Turning this part drives an actuator's rod in and out. Stations are in mm from the gearbox's front face, positive to the rear.

- It turns at 1319 rpm and must move an acetal nut at 44 mm/s. The nut's thread will follow this part's.
- Nut thread's travel, stops included: −149.5 to −11.3.
- The hollow rod round it has a 16 mm bore.
- Ball bearing 608, 8 mm bore: 1.5 to 8.5.
- Drive gear: 8.5 to 21.3, bore 8.1 mm with two flats 6.6 mm apart; clamped by an M6 lock nut.
- Rear bush, 4 mm bore: 29.5 to 33.5.
- Front guide ring, 8.1 mm bore, 3.5 mm long: −153 to −149.5, free to turn, held by an M4 screw and washer.
- 200 N both ways, held without power; 900 N and 0.8 N m when blocked.
- Greased. 50,000 a year.

44 mm/s at 1319 rpm is 2 mm a turn. I choose Tr12 × 2: its 3.3° lead angle locks from a friction of 0.056, so the load holds without power, and 12 mm leaves 2 mm all round inside the rod. A thinner screw with the same lead would be steeper and hold less well.

It is turned from C45. Its weakest section under thrust is the M6 thread, which takes the blocked pull: 900/20 = 45 MPa, on top of the clamping.

The 12 mm shoulder at 1.5 meets the bearing's inner ring. Behind it the 8 mm seat carries two flats, 6.5 mm across, that take the torque. This seat ends at 19, short of the lock nut at 21.3, so the nut clamps gear and ring against the shoulder, not the step.

The tail is 3.97 mm for the bush. At the front, a 7.9 mm pilot is 3.7 mm long, 0.2 more than the guide, which therefore stays free when the washer is tight.

The part in build123d (millimetres):

```python
"""Lead screw."""

import math
from build123d import *

STROKE = 100
OVERRUN = 5  # the nut's stops lie so far beyond each end of the stroke
SCREW_D = 12
LEAD = 2
SCREW_ROOT = 9.5
THREAD_ANGLE = 30
SCREW_GROOVE = 0.6
NUT_AT = -18
NUT_SHOULDER = -7
NUT_SPIGOT = 19.5
NUT_NOSE = NUT_SHOULDER - NUT_SPIGOT
SCREW_RELIEF, SCREW_RELIEF_D = (-8, -3), 9.3
GUIDE_T = 3.5
GUIDE_PILOT_D = 7.9
GUIDE_PLAY = 0.2
GUIDE_TAP = 8.5
GUIDE_AT = NUT_AT + NUT_NOSE - STROKE - OVERRUN
SCREW_TIP, SCREW_END = GUIDE_AT + GUIDE_PLAY, GUIDE_AT - GUIDE_T
BEARING_BORE = 8
BEARING_AT = 1.5
FLATS, FLATS_FROM, LOCK_THREAD, LOCK_FROM, LOCK_END, TAIL_END = 6.5, 8.2, 6, 19, 29, 33.3
JOURNAL_D = 3.97
UP = (Align.CENTER, Align.CENTER, Align.MIN)


def slope(degrees):
    return math.tan(math.radians(degrees))


def bore(spot, start, end, d):
    return Solid.make_cylinder(d / 2, abs(end - start), Plane((*spot, min(start, end))))


def thread_groove(root_d, mouth_d, width):
    """One turn of the trapezoidal groove, from its root out past its mouth."""
    root, mouth = root_d / 2, mouth_d / 2 + math.copysign(0.2, mouth_d - root_d)
    wide = width / 2 + abs(mouth - root) * slope(THREAD_ANGLE / 2)
    with BuildPart() as groove:
        with BuildLine():
            Helix(LEAD, LEAD, root)
        with BuildSketch(Plane.XZ):
            Polygon((root, -width / 2), (mouth, -wide), (mouth, wide), (root, width / 2), align=None)
        sweep(is_frenet=True)
    return groove.part


def turned(profile):
    """A round piece from its (radius, z) corners."""
    with BuildPart() as piece:
        with BuildSketch(Plane.XZ):
            Polygon(*profile, align=None)
        revolve(axis=Axis.Z)
    return piece.part


major, root, seat, lock, tail, nose = SCREW_D / 2, SCREW_RELIEF_D / 2, BEARING_BORE / 2, LOCK_THREAD / 2, JOURNAL_D / 2, GUIDE_PILOT_D / 2
end, step = SCREW_END, LOCK_FROM
with BuildPart() as screw:
    add(turned([(0, end), (nose, end), (nose, SCREW_TIP), (major - 1, SCREW_TIP), (major, SCREW_TIP + 1), (major, SCREW_RELIEF[0]), (root, SCREW_RELIEF[0]), (root, SCREW_RELIEF[1]),
                (major, SCREW_RELIEF[1]), (major, BEARING_AT), (seat, BEARING_AT), (seat, step - 0.5), (seat - 0.5, step), (lock, step), (lock, LOCK_END - 0.6), (lock - 0.6, LOCK_END),
                (tail, LOCK_END), (tail, TAIL_END - 0.4), (tail - 0.4, TAIL_END), (0, TAIL_END)]))
    groove = thread_groove(SCREW_ROOT, SCREW_D, SCREW_GROOVE)
    for z in range(LEAD * math.floor(SCREW_TIP / LEAD - 1), SCREW_RELIEF[0] - 1, LEAD):
        add(groove.moved(Location((0, 0, z))), mode=Mode.SUBTRACT, clean=False)
    add(groove.moved(Location((0, 0, z + LEAD))), mode=Mode.SUBTRACT, clean=False)
    with Locations(*[(side * (FLATS / 2 + 1), 0, FLATS_FROM) for side in (-1, 1)]):
        Box(2, BEARING_BORE, step - FLATS_FROM, align=UP, mode=Mode.SUBTRACT)
    add([bore((0, 0), end, end + GUIDE_TAP, 4), bore((0, 0), end, end + GUIDE_TAP + 2, 3.3)], mode=Mode.SUBTRACT)

result = screw.part
```
